This is the output of a small servo, turning 90 degrees each way and passing 0.62 N m from a filled-nylon pinion (10 teeth, module 0.6, shift 0.3, 11.1 mm away, teeth from z = 1.0 to 6.9) to horns with a 25-tooth, 5.9 mm spline whose top is at z = 17.3. It runs in two 6 x 10 x 2.5 ball bearings, one round a fixed post from z = 0, the other held in the lid from z = 10.3, and it turns a sensor shaft, 3 mm with flats 1.8 apart, that ends at z = 7.7. Above the pinion a wheel leaves 3.6 mm of radius on that side; ribs in the lid, from 5 mm out and above z = 6.9, must stop it at 97 degrees, the chamber is 17.5 mm across, a 2.2 mm screw holds the horn, and a pushrod pulls 85 N at z = 18.6. Make 200,000 a year.

Wheel, hub, journal and spline are one moulding in glass-filled PBT, a different resin from the pinion's. The wheel has 27 teeth and is 17.0 mm across, about all the chamber allows.

The spline's root is the neck: 5.4 mm with a 1.85 mm screw pilot. Torque gives 620 x 2.7 / 82 = 20 MPa there, and the side pull 85 x 5 / 15.2 = 28 MPa, both well within the resin.

The lower bearing is pressed into the gear itself by its outer ring, in a 9.98 mm seat. The upper one slides on a 5.99 mm journal. The sensor's flats enter a loose pocket, and small ribs at its end take up the play. A lug 3 mm wide and 7 long, pointing away from the pinion, meets the stops with 103 N on 3.6 mm², or 29 MPa. The top is dished to even out the walls.

CAD program (build123d, mm):

```python
"""Output gear."""

from collections import namedtuple
from math import acos, cos, pi, radians, sin, tan
from build123d import *

HEIGHT = 37.5
DRAFT = 0.5
LEAD_IN = 0.3
Teeth = namedtuple("Teeth", "module count shift addendum flank thinning")
PRESSURE_ANGLE, BACKLASH = 20, 0.04
STAGE_4 = (Teeth(0.6, 10, 0.3, 0.9, 0.72, BACKLASH), Teeth(0.6, 27, -0.3, 0.95, 0.5, 0))  # gear 3 to output
tip_radius = lambda teeth: teeth.module * (teeth.count / 2 + teeth.shift + teeth.addendum)
END_PLAY, WHEEL_GAP = 0.2, 0.4
FLOOR_Z = 20.9
THRUST_COLLAR = 0.3
GEAR_1_FACE = 1.2
GEAR_2_FACE = 1.5
OUTPUT_FACE = 5.5
GEAR_1_Z = FLOOR_Z + THRUST_COLLAR
GEAR_2_Z = GEAR_1_Z + GEAR_1_FACE + WHEEL_GAP
GEAR_3_Z = GEAR_2_Z + GEAR_2_FACE + WHEEL_GAP
BEARING_BORE, BEARING_D, BEARING_WIDTH = 6, 10, 2.5
BEARING_SEAT = BEARING_D - 0.02  # the outer rings are lightly pressed against a shoulder
JOURNAL_D = BEARING_BORE - 0.01  # both inner rings slide on, so no press goes through the balls
INNER_SHOULDER_D, OUTER_SHOULDER_D, RING_RELIEF = 6.8, 8.8, 0.2
SKIRT_D, SKIRT_HEIGHT = 12.4, 1
OUTPUT_Z = GEAR_3_Z - SKIRT_HEIGHT
UPPER_BEARING_Z = 34
DISH_D, DISH_DEPTH = 11.2, 1.8  # cored top of the wheel
LUG_WIDTH = 3
LUG_REACH = 7
LUG_HEIGHT = 2.2
SPLINE_TEETH, SPLINE_D, SPLINE_ROOT = 25, 5.9, 5.4  # 25T standard servo spline
SPLINE_Z, SPLINE_TOP, SPLINE_NOSE = HEIGHT + 0.1, 41, 1
HORN_PILOT, HORN_PILOT_DEPTH, HORN_PILOT_MOUTH = 1.85, 7.8, 2.8
POT_SHAFT_D = 3
POT_FLATS = 1.8
POT_KEY_Z = 25.9
POT_KEY_LENGTH = 5.5
KEY_PLAY, KEY_RIB_PITCH, KEY_RIB_R, KEY_CRUSH, KEY_GRIP = 0.2, 1.8, 0.15, 0.03, 1  # KEY_GRIP: the length of shaft that the ribs meet
ON_BASE = (Align.CENTER, Align.CENTER, Align.MIN)
SLOPE = tan(radians(DRAFT))


def above(z):
    """A sketch plane at that height, facing up."""
    return Plane.XY.offset(z)


def below(z):
    """A sketch plane at that height, facing down."""
    return Plane(origin=(0, 0, z), x_dir=(1, 0, 0), z_dir=(0, 0, -1))


def polar(r, angle):
    return (r * cos(angle), r * sin(angle))


def drafted(sketch, root_z, tip_z, angle=DRAFT):
    """The sketch extruded from one height to another, narrowing by the draft."""
    root = above(root_z) if tip_z > root_z else below(root_z)
    prisms = []
    for face in sketch.faces():
        with BuildPart() as prism:
            extrude(above(root_z) * face, amount=abs(tip_z - root_z), dir=root.z_dir)
            draft([f for f in prism.faces() if abs(f.normal_at().Z) < 0.5], root, angle)
        prisms.append(prism.solid())
    return prisms


def ring_of(tooth, teeth, first_tooth=0):
    """One tooth's edges, patterned round into a face."""
    with BuildSketch() as outline:
        add(Face(Wire([edge.rotate(Axis.Z, first_tooth + 360 * k / teeth) for k in range(teeth) for edge in tooth])))
    return outline.sketch


def gear_outline(teeth, first_tooth):
    """Involute spur teeth; one tooth points along first_tooth (degrees)."""
    module, count, shift, _, flank, thinning = teeth
    pressure = radians(PRESSURE_ANGLE)
    pitch_r = module * count / 2
    base_r, tip_r = pitch_r * cos(pressure), tip_radius(teeth)
    foot_r = pitch_r + module * (shift - flank)
    start_r = max(base_r, foot_r)
    involute = lambda a: tan(a) - a
    at_base = (pi / 2 + 2 * shift * tan(pressure) - thinning / module) / count + involute(pressure)
    half = lambda r: at_base - involute(acos(min(base_r / r, 1)))
    radii = [start_r + (tip_r - start_r) * (k / 4) ** 1.5 for k in range(5)]
    with BuildLine() as tooth:
        for side in (-1, 1):
            points = [polar(r, side * half(r)) for r in radii]
            ThreePointArc(*points[2:])
            foot = ThreePointArc(*points[:3])
            if foot_r < base_r:
                foot = Line(polar(foot_r, side * at_base), points[0])
        Line(polar(tip_r, -half(tip_r)), polar(tip_r, half(tip_r)))
        TangentArc(foot @ 0, polar(foot_r, 2 * pi / count - half(foot_r)), tangent=-(foot % 0))
    return ring_of(tooth.edges(), count, first_tooth)


def wheel_outline(stage, toward):
    """A wheel with a gap toward its pinion."""
    return gear_outline(stage[1], toward + 180 / stage[1].count)


def serration(teeth, tip_d, root_d):
    """Rounded ridges round a shaft."""
    quarter, mid_r = pi / teeth / 2, (tip_d + root_d) / 4
    with BuildLine() as tooth:
        ThreePointArc(polar(mid_r, -quarter), polar(tip_d / 2, 0), polar(mid_r, quarter))
        ThreePointArc(polar(mid_r, quarter), polar(root_d / 2, 2 * quarter), polar(mid_r, 3 * quarter))
    return ring_of(tooth.edges(), teeth)


def spline_outline(grip=0):
    """The 25T serration."""
    return serration(SPLINE_TEETH, SPLINE_D - grip, SPLINE_ROOT - grip)


def key_outline(play=0):
    """The potentiometer shaft's two flats."""
    with BuildSketch() as outline:
        Circle((POT_SHAFT_D + play) / 2)
        Rectangle(2 * POT_SHAFT_D, POT_FLATS + play, mode=Mode.INTERSECT)
    return outline.sketch


def key_pocket(depth):
    """What is taken out for the potentiometer's flats, from the mouth at z = 0.

    They slide in; only at the end two small ramped ribs on each flat take up the play, with a push of about 20 N.
    """
    grip_z = depth - 2 * END_PLAY - LEAD_IN - KEY_GRIP
    ramp = 2 * LEAD_IN
    across = POT_FLATS + 2 * (KEY_RIB_R - KEY_CRUSH)
    with BuildPart() as pocket:
        extrude(key_outline(KEY_PLAY), amount=depth)
        extrude(key_outline(KEY_PLAY + 2 * LEAD_IN), amount=2 * LEAD_IN, taper=30)
        with Locations((0, 0, grip_z)), GridLocations(KEY_RIB_PITCH, across, 2, 2):
            Cylinder(KEY_RIB_R, depth - grip_z, align=ON_BASE, mode=Mode.SUBTRACT)
        with Locations(below(grip_z)), GridLocations(KEY_RIB_PITCH, across, 2, 2):
            Cone(KEY_RIB_R, KEY_RIB_R / 5, ramp, align=ON_BASE, mode=Mode.SUBTRACT)
    return pocket.part


def bearing_seat():
    """What is taken out for a bearing, from the seat's mouth at z = 0; the shoulder meets the outer ring only."""
    with BuildPart() as seat:
        Cylinder(BEARING_SEAT / 2, BEARING_WIDTH, align=ON_BASE)
        Cone((BEARING_D + LEAD_IN) / 2, (BEARING_D - LEAD_IN) / 2, 2 * LEAD_IN, align=ON_BASE)
        Cylinder(OUTER_SHOULDER_D / 2, BEARING_WIDTH + RING_RELIEF, align=ON_BASE)
    return seat.part


wheel_top = SKIRT_HEIGHT + OUTPUT_FACE
dish_z = wheel_top - DISH_DEPTH
journal_z, spline_z, top = UPPER_BEARING_Z - END_PLAY - OUTPUT_Z, SPLINE_Z - OUTPUT_Z, SPLINE_TOP - OUTPUT_Z
root_z = spline_z - LEAD_IN  # the ridges run into the journal's lead-in

with BuildPart() as spline:
    with BuildSketch(Plane.XZ) as blank:
        with Locations((0, root_z)):
            Rectangle(SPLINE_D / 2 + 0.05, top - root_z, align=Align.MIN)
        fillet(blank.vertices().group_by(Axis.X)[-1].sort_by(Axis.Y)[-1], SPLINE_NOSE)
    revolve(axis=Axis.Z)
    extrude(above(root_z) * spline_outline(), amount=top - root_z, mode=Mode.INTERSECT)

with BuildPart() as gear:
    # Skirt, wheel, hub, stop lug and journal
    Cylinder(SKIRT_D / 2, SKIRT_HEIGHT, align=ON_BASE)
    extrude(above(SKIRT_HEIGHT) * wheel_outline(STAGE_4, 180), amount=OUTPUT_FACE, dir=(0, 0, 1))
    with Locations(below(wheel_top)):
        Cone(DISH_D / 2, DISH_D / 2 - LEAD_IN, DISH_DEPTH, align=ON_BASE, mode=Mode.SUBTRACT)
    with Locations((0, 0, dish_z)):
        Cone(INNER_SHOULDER_D / 2 + 0.1, INNER_SHOULDER_D / 2, journal_z - dish_z, align=ON_BASE)
    with BuildSketch(mode=Mode.PRIVATE) as lug:
        Rectangle(LUG_REACH, LUG_WIDTH, align=(Align.MIN, Align.CENTER))
    add(drafted(lug.sketch, dish_z, wheel_top + LUG_HEIGHT))
    with Locations((0, 0, journal_z)):
        Cylinder(JOURNAL_D / 2, spline_z - journal_z, align=ON_BASE)
        chamfer(gear.edges().group_by(Axis.Z)[-1], 2 * LEAD_IN / 3)
    add(spline.part)

    # Pilot for the horn screw
    with Locations(below(top)):
        Cone(HORN_PILOT / 2, HORN_PILOT / 2 - HORN_PILOT_DEPTH * SLOPE, HORN_PILOT_DEPTH, align=ON_BASE, mode=Mode.SUBTRACT)
        Cone(HORN_PILOT_MOUTH / 2, HORN_PILOT / 2 - 0.05, 2 * LEAD_IN, align=ON_BASE, mode=Mode.SUBTRACT)

    # Seat of the lower bearing
    add(bearing_seat(), mode=Mode.SUBTRACT)

    # Key pocket
    key_z = BEARING_WIDTH + RING_RELIEF
    with Locations((0, 0, key_z)):
        add(key_pocket(POT_KEY_Z + POT_KEY_LENGTH + 2 * END_PLAY - OUTPUT_Z - key_z), mode=Mode.SUBTRACT)

result = gear.part
```
